This is the top cover of a floor robot; pets lean on it with 100 N. Datum: floor under the axle, x forward, z up.

The outside is supplied. It meets the lower shell at z 56, round a lip 2 high. Screws, 2.9, come from below:
- shell: (±57.7, ±82), through 3.5 thick feet on the seam, and (−112, ±30), z 84;
- camera bracket: (15, ±40.5) and (29, ±40.5), z 96;
- treat box, 97 inside: radius 54.5 round (−50, 0), at 50, 145, 215 and 310°, z 94.

Tyres are 98 across, axle at z 49. A flush lid, 119 × 133 about x −54.5, turns on 3.76 mm pins at x 16, z 128.5, put in from below, closed by a keeper: 2.2 screws at (16, ±16.5), z 123.5. The lid's arm, a gooseneck 18 wide, reaches the pins through the wall of the well under the lid and opens 100°, where this cover stops it. Two magnets sit at (−79, ±48) under a deck at z 111. A window 1.4 thick is glued flush in front. Indoors; 30,000 a year.

One piece has to give a clean outside and hold everything that hangs in the dome, so it is injection moulded in PC-ABS, which is tough and takes a polished finish. The wall is 2.5 mm.

All inner features open downward, so the core forms them without slides: drafted screw posts, 6 mm across for the 2.9 screws, and hinge slots that the pins enter from below. The fender posts stop at z 59.5, which leaves 3.5 mm to clamp the feet.

The lid's seat is a cone widening upward, so the edge releases from the mould and the lid drops in without binding. Below it a well leads to the deck, with a 97.4 mm opening over the treat box. The window's rebate is 1.5 mm deep, for 1.4 of window and 0.1 of glue, with a 3 mm ledge at the sides and 9 mm at the top. Arches of radius 51.5 clear the tyres by 2.5 mm.

The model, in CadQuery:

```python
"""Upper shell."""

import math
import cadquery as cq

WALL, INNER_WALL, RIB = 2.5, 2, 1.4  # shells, inner mouldings, ribs
DRAFT, RIB_DRAFT, PIN_DRAFT = 1, 0.75, 0.6
LARGE, SMALL = 2.9, 2.2  # thread-forming screws
BOSS = {LARGE: 6, SMALL: 4.6}
AXLE_Z, SEAM_Z, CROWN_Z = 49, 56, 147
NOSE_X, TAIL_X, BODY_W = 72, -131, 169
EGG = 0.08  # how much fuller the tail is than the nose
CROWN_BACK = (4, 11)  # the dome leans back, with the square and the fourth power of its height
FULLNESS = (0.04, 0.73, 0.23)  # how it closes with height, its square and its fourth power
FENDER_Y, FENDER_R, FENDER_FLARE, FENDER_EDGE = 92, 67.5, 8, 4.5
BLEND_REAR, BLEND_TOP, BLEND_FRONT = 15, 25, 12
ARCH_R = 51.5
LIP_OUT, LIP_H, LIP_PLAY = 1.4, 2, 0.2  # the lower shell's locating lip
LID_X = -54.5
LID_L = 119
LID_W = 133
LID_EGG = -0.3
SEAT_APEX = cq.Vector(-50, 0, 65)  # the lid's seat is a cone from here
DECK_Z, WELL_TOP, WELL_IN, WELL_DRAFT = 111, 137, 2, 2
FINGER_X, FINGER_D, FINGER_Z = -122, 24, 106
MAGNETS, MAGNET_D, MAGNET_H, MAGNET_SKIN, MAGNET_BOSS = [(-79, -48), (-79, 48)], 6, 3, 1.2, 8.8
PIVOT_X, PIVOT_Z, PIVOT_D, LID_SWING = 16, 128.5, 4, 100
NECK_W = 18
NECK_PLAY = 0.4
CHEEK_Y, CHEEK_T, CHEEK_X, CHEEK_Z = 9.8, 2.4, 20, 123.5
KEEPER_SCREWS = [(PIVOT_X, -16.5), (PIVOT_X, 16.5)]
WINDOW_L = 93.5
WINDOW_W = 59.5
WINDOW_LEAN = 37
WINDOW_UP, WINDOW_OUT = 52.5, 86  # its middle and the plane behind it, along and across its lean
WINDOW_T, GLUE, LEDGE, LEDGE_TOP = 1.4, 0.1, 3, 9
REBATE_APEX = cq.Vector(27, 0, 30)  # its rebate is a cone from here
FENDER_SCREWS = [(x, y) for x in (-57.7, 57.7) for y in (-82, 82)]
TAIL_SCREWS = [(-112, -30), (-112, 30)]
TOWER_Z = 84
SADDLE_T = 3.5
BOX_X, BOX_Z, BOX_R = -50, 92, 48.5
BOX_LUGS, BOX_LUG_R = (50, 145, 215, 310), 54.5
BRACKET_X, CAMERA_Z = 36, 97
EAR_X = 40.5
EAR_Y = -1
EAR_HOLES = (-7, -21)


def sin(angle):
    return math.sin(math.radians(angle))


def cos(angle):
    return math.cos(math.radians(angle))


def tan(angle):
    return math.tan(math.radians(angle))


def polar(r, angle):
    return r * cos(angle), r * sin(angle)


WINDOW_PLANE = cq.Plane(
    (WINDOW_OUT * cos(WINDOW_LEAN) - WINDOW_UP * sin(WINDOW_LEAN), 0, WINDOW_OUT * sin(WINDOW_LEAN) + WINDOW_UP * cos(WINDOW_LEAN)),
    (0, 1, 0),
    (cos(WINDOW_LEAN), 0, sin(WINDOW_LEAN)),
)
BRACKET_SCREWS = [(BRACKET_X + z, side * EAR_X) for z in EAR_HOLES for side in (-1, 1)]
BOX_SCREWS = [polar(BOX_LUG_R, angle) for angle in BOX_LUGS]


def posts(places, root, tip, d, draft=RIB_DRAFT):
    """Round bosses, d across at the tip and thicker toward the root."""
    high = abs(tip - root)
    post = cq.Solid.makeCone(d / 2 + high * tan(draft), d / 2, high, cq.Vector(0, 0, root), cq.Vector(0, 0, tip - root))
    return cq.Workplane("XY").pushPoints(places).eachpoint(lambda loc: post.moved(loc))


def holes(places, mouth, end, d, lead=0.3):
    """Cored holes with a lead-in at the mouth."""
    way = math.copysign(1, end - mouth)
    hole = turned([(0, mouth), (d / 2 + lead, mouth), (d / 2, mouth + way * lead), (d / 2, end), (0, end)]).val()
    return cq.Workplane("XY").pushPoints(places).eachpoint(lambda loc: hole.moved(loc))


def pilots(places, mouth, end, screw):
    """Deep holes for thread-forming screws, from drafted pins."""
    r, way, depth = 0.4 * screw, math.copysign(1, end - mouth), min(abs(end - mouth), 7 * screw)
    hole = turned([(0, mouth), (r + 0.3, mouth), (r, mouth + way * 0.3), (r - depth * tan(PIN_DRAFT), mouth + way * depth), (0, mouth + way * depth)]).val()
    return cq.Workplane("XY").pushPoints(places).eachpoint(lambda loc: hole.moved(loc))


def rib(x0, x1, y0, y1, root, tip, draft=RIB_DRAFT):
    """A rib or pad of these sizes at its tip, thicker toward the root."""
    length, width, high, way = abs(x1 - x0), abs(y1 - y0), abs(tip - root), math.copysign(1, tip - root)
    grown = high * tan(draft)
    plane = cq.Plane(((x0 + x1) / 2, (y0 + y1) / 2, root), (1, 0, 0), (0, -way, 0))
    return cq.Workplane(plane).wedge(
        length + 2 * grown, high, width + 2 * grown, grown, grown, length + grown, width + grown, centered=(True, False, True)
    )


def turned(outline):
    """A solid of revolution about Z from (radius, height) corners."""
    return cq.Workplane("XZ").polyline(outline).close().revolve(360, (0, 0, 0), (0, 1, 0))


def egg(x0, x1, width, fuller, count=32):
    """Plan points of an egg from x0 to x1, whose back is fuller than its front, or its front where fuller is negative, as for the lid."""
    turns = [360 * k / count for k in range(count)]
    return [((x0 + x1) / 2 + (x1 - x0) / 2 * cos(t), width / 2 * sin(t) / math.sqrt(1 + fuller * cos(t))) for t in turns]


def ring(points):
    """A smooth closed outline through points that mirror about XZ, in a left and a right half."""
    half, points = len(points) // 2, [cq.Vector(p) for p in points + points[:1]]
    ahead, astern = ((points[k + 1] - points[k - 1 - (k == 0)]) * 0.5 for k in (0, half))
    return cq.Wire.assembleEdges([
        cq.Edge.makeSpline(points[k:k + half + 1], tangents=ways, parameters=list(range(half + 1)), scale=False)
        for k, ways in ((0, [ahead, astern]), (half, [astern, ahead]))
    ])


def dome_size(x, y, z):
    """1 on the dome, less inside it."""
    w = (z - SEAM_Z) / (CROWN_Z - SEAM_Z)
    u = (2 * (x + CROWN_BACK[0] * w**2 + CROWN_BACK[1] * w**4) - NOSE_X - TAIL_X) / (NOSE_X - TAIL_X)
    return math.sqrt(max(u * u + (2 * y / BODY_W) ** 2 * (1 + EGG * u) + FULLNESS[0] * w + FULLNESS[1] * w**2 + FULLNESS[2] * w**4, 0))


def skin_gap(x, y, z, step=0.001):
    """How far a point lies outside the dome, the fender cones and the blend between them."""
    size, r = dome_size(x, y, z), max(math.hypot(x, z - AXLE_Z), 1)
    dome = (size - 1) * step / max(math.hypot(dome_size(x + step, y, z) - size, dome_size(x, y + step, z) - size, dome_size(x, y, z + step) - size), 1e-9)
    fender = r - FENDER_R + (FENDER_Y - abs(y)) * tan(FENDER_FLARE)
    blend = BLEND_TOP + (BLEND_FRONT - BLEND_REAR) / 2 * x / r + ((BLEND_FRONT + BLEND_REAR) / 2 - BLEND_TOP) * (x / r) ** 2
    return min(dome, fender) - blend / 6 * max(1 - abs(dome - fender) / blend, 0) ** 3


def on_skin(start, way, depth=0):
    """Where a line from inside comes within depth of the skin."""
    near, far = 0, 150
    for _ in range(28):
        middle = (near + far) / 2
        near, far = (middle, far) if skin_gap(*(s + w * middle for s, w in zip(start, way))) < -depth else (near, middle)
    return cq.Vector(*start) + cq.Vector(*way) * near


def skin_section(angle, depth, count=24):
    """The outline in a plane through the axle, from fender to fender, its points closest at the fenders' outer ends."""
    point = lambda t: on_skin((0, 0, AXLE_Z), (cos(angle) * math.cos(t), math.sin(t), sin(angle) * math.cos(t)), depth)
    step = math.atan2(FENDER_Y + 5, FENDER_R - depth) / 40
    fine = [point(k * step) for k in range(41)]
    run = [0]
    for a, b in zip(fine, fine[1:]):
        run.append(run[-1] + (b - a).Length)
    left = []
    for k in range(count + 1):
        s = run[-1] * (1.59 * k / count - 0.6 * (k / count) ** 2)
        i = sum(r <= s for r in run) - 1
        left.append(point(step * (i + (s - run[i]) / (run[i + 1] - run[i]))))
    points = [cq.Vector(p.x, -p.y, p.z) for p in left[:0:-1]] + left
    corners = [points[-1], *(cq.Vector(cos(angle), p.y, AXLE_Z + sin(angle)) for p in (points[-1], points[0])), points[0]]
    return cq.Wire.assembleEdges([
        cq.Edge.makeSpline(points, parameters=list(range(len(points)))),
        *(cq.Edge.makeLine(a, b) for a, b in zip(corners, corners[1:])),
    ])


def skin(depth):
    """All that lies above the seam and deeper than depth under the skin."""
    face, high = FENDER_Y - depth, CROWN_Z - SEAM_Z + 5
    top = face - high * tan(DRAFT)
    loft = cq.Solid.makeLoft([skin_section(angle, depth) for angle in range(0, 181, 6)])
    return (
        cq.Workplane("YZ", origin=(-150, 0, 0))
        .polyline([(-face, SEAM_Z), (face, SEAM_Z), (top, SEAM_Z + high), (-top, SEAM_Z + high)])
        .close()
        .extrude(300)
        .intersect(cq.Workplane(obj=loft))
        .edges()
        .filter(lambda e: abs(e.Center().y) > face - 2 and e.Center().z > SEAM_Z + 5)
        .fillet(FENDER_EDGE - depth)
    )


def seam_outline(inset, z):
    """The outline of the seam, drawn in by inset, at a height."""
    edges = []
    around = lambda e: math.atan2(e.Center().y, e.Center().x)
    for edge in sorted(outside.faces("<Z").edges().vals(), key=around):
        count = max(round(edge.Length() / 4), 4) if edge.geomType() != "LINE" else 1
        points = []
        for k in range(count + 1):
            point, across = edge.positionAt(k / count), edge.tangentAt(k / count).cross(cq.Vector(0, 0, 1))
            inward = across * -math.copysign(1, across.dot(point))
            points.append(point + inward * inset + cq.Vector(0, 0, z - SEAM_Z))
        edges.append(points if points[0].cross(points[-1]).z > 0 else points[::-1])
    for points, following in zip(edges, edges[1:] + edges[:1]):
        points[-1] = following[0]
    return cq.Wire.assembleEdges([
        cq.Edge.makeSpline(points, parameters=list(range(len(points)))) if len(points) > 2 else cq.Edge.makeLine(*points)
        for points in edges
    ])


def lip(inset, high):
    """The plug of the seam's lip"""
    outlines = [seam_outline(inset, SEAM_Z), seam_outline(inset + high * tan(2 * DRAFT), SEAM_Z + high)]
    return cq.Workplane(obj=cq.Solid.makeLoft(outlines, True))


def lid_plan(inset):
    return egg(LID_X - LID_L / 2 + inset, LID_X + LID_L / 2 - inset, LID_W - 2 * inset, LID_EGG)


def lid_seat():
    """The cone through the lid's seam."""
    seam = [on_skin((x, y, SEAM_Z), (0, 0, 1)) - SEAT_APEX for x, y in lid_plan(0)]
    rings = [ring([SEAT_APEX + p * ((z - SEAT_APEX.z) / p.z) for p in seam]) for z in (DECK_Z + 0.2, CROWN_Z + 3)]
    return cq.Workplane(obj=cq.Solid.makeLoft(rings, True))


def lid_well(wall):
    """The well under the lid, grown by a wall."""
    rings = [ring([(*p, z) for p in lid_plan(WELL_IN - wall + (WELL_TOP - z) * tan(WELL_DRAFT))]) for z in (DECK_Z - wall, CROWN_Z + 5)]
    return cq.Workplane(obj=cq.Solid.makeLoft(rings, True))


def finger_recess(wall):
    return posts([(FINGER_X, 0)], FINGER_Z + 16, FINGER_Z - wall, FINGER_D + 2 * wall, 3)


def window_seat(side, top, count=32):
    """The cone through the window's ellipse, less a margin at the sides and foot and another at the top."""
    normal, turns = WINDOW_PLANE.zDir, [360 * k / count for k in range(count)]
    ellipse = [
        WINDOW_PLANE.toWorldCoords(((WINDOW_W / 2 - side) * sin(t), (side - top) / 2 + (WINDOW_L - side - top) / 2 * cos(t), -10))
        for t in turns
    ]
    seam = [on_skin(p.toTuple(), normal.toTuple()) - REBATE_APEX for p in ellipse]
    behind = (WINDOW_PLANE.origin - REBATE_APEX).dot(normal)
    rings = [ring([REBATE_APEX + p * ((behind + out) / p.dot(normal)) for p in seam]) for out in (-6, 24)]
    return cq.Workplane(obj=cq.Solid.makeLoft(rings, True))


def neck_slot():
    """The gooseneck's way through the well's wall; its top stops the open lid."""
    wall = LID_X + LID_L / 2 - WELL_IN - (WELL_TOP - PIVOT_Z) * tan(WELL_DRAFT) - (NECK_W / 2) ** 2 * LID_L * (1 + LID_EGG) / LID_W**2
    top = PIVOT_Z + PIVOT_D / 2 / cos(LID_SWING - 90) + (PIVOT_X - wall) * tan(LID_SWING - 90)
    return rib(BOX_X + BOX_R - 4, wall + WALL + 1.5, -NECK_W / 2 - NECK_PLAY / 2, NECK_W / 2 + NECK_PLAY / 2, DECK_Z - WALL - 1, top)


def under_skin(x, y, depth):
    return on_skin((x, y, SEAM_Z), (0, 0, 1), depth).z


deck = DECK_Z - WALL
box_posts = [(BOX_X + x, y) for x, y in BOX_SCREWS]
fixings = [
    (FENDER_SCREWS, SEAM_Z + SADDLE_T, LARGE),
    (TAIL_SCREWS, TOWER_Z, LARGE),
    (BRACKET_SCREWS, CAMERA_Z + EAR_Y, LARGE),
    (KEEPER_SCREWS, CHEEK_Z, SMALL),
]
outside = skin(0)

bosses, screw_holes = cq.Workplane("XY"), cq.Workplane("XY")
for places, z, screw in fixings:
    bosses.add(posts(places, z + 30, z, BOSS[screw]))
    for x, y in places:
        screw_holes.add(pilots([(x, y)], z, under_skin(x, y, WALL + 0.4), screw))

fender_ribs, tail_ribs, cheeks = cq.Workplane("XY"), cq.Workplane("XY"), cq.Workplane("XY")
for x, y in FENDER_SCREWS:
    fender_ribs.add(rib(x, x * 1.2, y - RIB / 2, y + RIB / 2, SEAM_Z + 25, SEAM_Z + SADDLE_T + 1))
for x, y in TAIL_SCREWS:
    tail_ribs.add(rib(x, x - 15, y - RIB / 2, y + RIB / 2, TOWER_Z + 25, TOWER_Z + 1))
for side in (-1, 1):
    cheeks.add(rib(LID_X + LID_L / 2 - 2, CHEEK_X, side * CHEEK_Y, side * (CHEEK_Y + CHEEK_T), WELL_TOP + 2, CHEEK_Z))

room = (
    skin(WALL)
    .union(lip(LIP_OUT - LIP_PLAY, LIP_H + LIP_PLAY))
    .cut(lid_well(WALL).add(finger_recess(WALL)))
    .cut(bosses)
    .cut(
        posts(box_posts, deck + 1, BOX_Z + INNER_WALL, BOSS[LARGE])
        .add(posts(MAGNETS, deck + 1, DECK_Z - MAGNET_SKIN - MAGNET_H - 0.5, MAGNET_BOSS))
    )
    .cut(fender_ribs)
    .cut(tail_ribs)
    .cut(cheeks)
)

arches = (
    cq.Workplane("XZ", origin=(0, 6 - FENDER_Y, AXLE_Z))
    .circle(ARCH_R)
    .extrude(10)
    .mirror("XZ", (0, 0, 0), union=True)
)

# slots for the hinge's pins
hinge_slots = (
    cq.Workplane("XZ", origin=(PIVOT_X, CHEEK_Y + CHEEK_T + 1, PIVOT_Z))
    .moveTo(-PIVOT_D / 2, 0)
    .threePointArc((0, PIVOT_D / 2), (PIVOT_D / 2, 0))
    .lineTo(PIVOT_D / 2 + 0.15, -8)
    .lineTo(-PIVOT_D / 2 - 0.15, -8)
    .close()
    .extrude(2 * (CHEEK_Y + CHEEK_T + 1))
)

shell = (
    outside
    .cut(lid_well(0).union(lid_seat(), clean=False).union(finger_recess(0), clean=False))
    .cut(window_seat(0, 0).cut(skin(WINDOW_T + GLUE)))
    .cut(room)
    .cut(window_seat(LEDGE, LEDGE_TOP).cut(skin(WALL + 1)))
    .cut(arches)
    .cut(holes([(BOX_X, 0)], DECK_Z, deck - 0.1, 2 * BOX_R + 0.4, 0.8).add(neck_slot()))
    .cut(hinge_slots)
    .cut(screw_holes)
    .cut(
        pilots(box_posts, BOX_Z + INNER_WALL, deck + 0.5, LARGE)
        .add(holes(MAGNETS, DECK_Z - MAGNET_SKIN - MAGNET_H - 0.5, DECK_Z - MAGNET_SKIN, MAGNET_D + 0.1))
    )
)

result = shell
```
